We need the underside of a stuffed toy bird's body, 100,000 a year. It carries the whole bird, about 115 g, on the floor, and the bird has to stand level on it. Cats claw and lick it, and owners wash it by hand.

Measure from the floor, the bird's centre plane, and a cross plane through the body, forward positive. The back is sewn on along both sides at 30 mm height. The head joins at 35 mm forward, where its underside is 9.5 mm up. The tail seam, which also holds a 9 mm wide feather binding, is at 78 mm rearward. The wings' undersides join at 41 mm to each side, from the back's seam down to about 17 mm height. A soft cushion fills the inside and presses outward. It leaves three places empty: under the pocket for the drive module, 16 mm to each side from 53 mm rearward to 18 mm forward, at the wings' roots, from 28 mm outward between 0 and 24 mm forward, and at the feather binding, the last 9 mm before the tail seam.

The part is a soft skin under light load, so it is cream plush, die cut to a flat pattern and sewn. One piece covers the whole underside, which leaves no seam where the bird rests and rubs. Towards the tail the bowl is too deep for a plain flat piece: from 78 to 37 mm rearward its flat edge would be about 70 mm long on each side, and the back's seam there is 54 mm. Before the die is made, the pattern needs darts that take out about 16 mm a side, all behind the resting length.

The filling draws it into a bowl 113 mm long and 82 mm wide between its seams. To stand level, the bowl stays within 1 mm of the floor from 37 mm rearward to 15 mm forward, a resting length of 52 mm. From there it rises to 9 mm in front, 0.5 mm under the head's edge, which the seam takes up, and to 27.5 mm at the tail, just under the back's seam. At each side it is cut off flat at 41 mm, and the edge there dips in an arc to take the wing's underside.

CAD program (FreeCAD, mm):

```python
"""Belly."""

import math

import FreeCAD as App
import Part
from FreeCAD import Vector

PLUSH = 1.0
SEAM = 30  # height of the seam between back and belly
NECK = 35
TAIL = -78
WING_ROOT = 41
BODY = [(-82, -5, 5, 28, 30, 32, 2.2), (-78, -6.5, 6.5, 27.5, 30, 32.5, 2.2), (-75, -15, 15, 22, 33, 41, 2.2), (-67, -25, 25, 13, 37, 48, 2.2),
        (-54, -32, 32, 4, 39, 52, 2.3), (-37, -38, 38, 1, 38, 55, 2.3), (-20, -43.5, 43.5, 0.5, 34, 58, 2.3), (0, -45, 45, 0, 31, 62, 2.2),
        (15, -44, 44, 0.5, 30, 64, 2.2), (27, -39, 39, 4, 31, 62, 2.2), (35, -33.5, 33.5, 9, 32, 58, 2.1), (41, -30, 30, 14, 33, 55, 2.1)]


def stations(rows, count):
    """Rows at even steps, on a smooth curve that passes through the given ones and never overshoots them."""
    steps = [math.dist(a[:6], b[:6]) for a, b in zip(rows, rows[1:])]
    rates = [[(v - u) / h for u, v in zip(a, b)] for a, b, h in zip(rows, rows[1:], steps)]
    slopes = [rates[0], *([2 * p * q / (p + q) if p * q > 0 else 0 for p, q in zip(a, b)] for a, b in zip(rates, rates[1:])), rates[-1]]
    for i in range(count):
        s, k = i * sum(steps) / (count - 1), 0
        while k < len(steps) - 1 and s > steps[k]:
            s, k = s - steps[k], k + 1
        t, h = s / steps[k], steps[k]
        yield [(1 + 2 * t) * (1 - t) ** 2 * a + t * (1 - t) ** 2 * h * p + t * t * (3 - 2 * t) * b + t * t * (t - 1) * h * q
               for a, b, p, q in zip(rows[k], rows[k + 1], slopes[k], slopes[k + 1])]


def ring(row, count=20):
    """Points round one row's section."""
    place, start, end, low, widest, high, fullness = row
    points = []
    for k in range(count):
        angle = math.tau * (k - 2.5) / count
        c, s = math.cos(angle), math.sin(angle)
        r = (abs(c) ** fullness + abs(s) ** fullness) ** (-1 / fullness)
        across, z = (start + end + (end - start) * r * c) / 2, widest + r * s * (high - widest if s > 0 else widest - low)
        points.append(Vector(-across, place, z))
    return points


def skinned(rings, inset, way):
    """A smooth solid through rings of points that follow each other along way, drawn in all over by inset."""
    wires, last = [], len(rings) - 1
    for i, points in enumerate(rings):
        behind, ahead = rings[max(i - 1, 0)], rings[min(i + 1, last)]
        rounds = [(points[(k + 1) % len(points)] - p).normalize() + (p - points[k - 1]).normalize() for k, p in enumerate(points)]
        points = [p - r.cross(a - b).normalize() * inset for p, r, a, b in zip(points, rounds, ahead, behind)]
        if i in (0, last):
            level = rings[i][0].dot(way) + (-inset if i else inset)
            points = [p + way * (level - p.dot(way)) for p in points]
        curve = Part.BSplineCurve()
        curve.interpolate(Points=points, PeriodicFlag=True, Parameters=[float(k) for k in range(len(points) + 1)])
        wires.append(Part.Wire([curve.toShape()]))
    return Part.makeLoft(wires, True, False, False, 8)


def stuffed(inset=0.0):
    """The outside of the body; with inset, what lies that far under it."""
    return skinned([ring(row) for row in stations(BODY, 22)], inset, Vector(0, 1, 0))


outside = stuffed()
inside = stuffed(PLUSH)
seams = Part.makeBox(2 * WING_ROOT, NECK - TAIL, SEAM + 10, Vector(-WING_ROOT, TAIL, -10))

result = outside.common(seams).cut(inside)
Part.show(result)
```
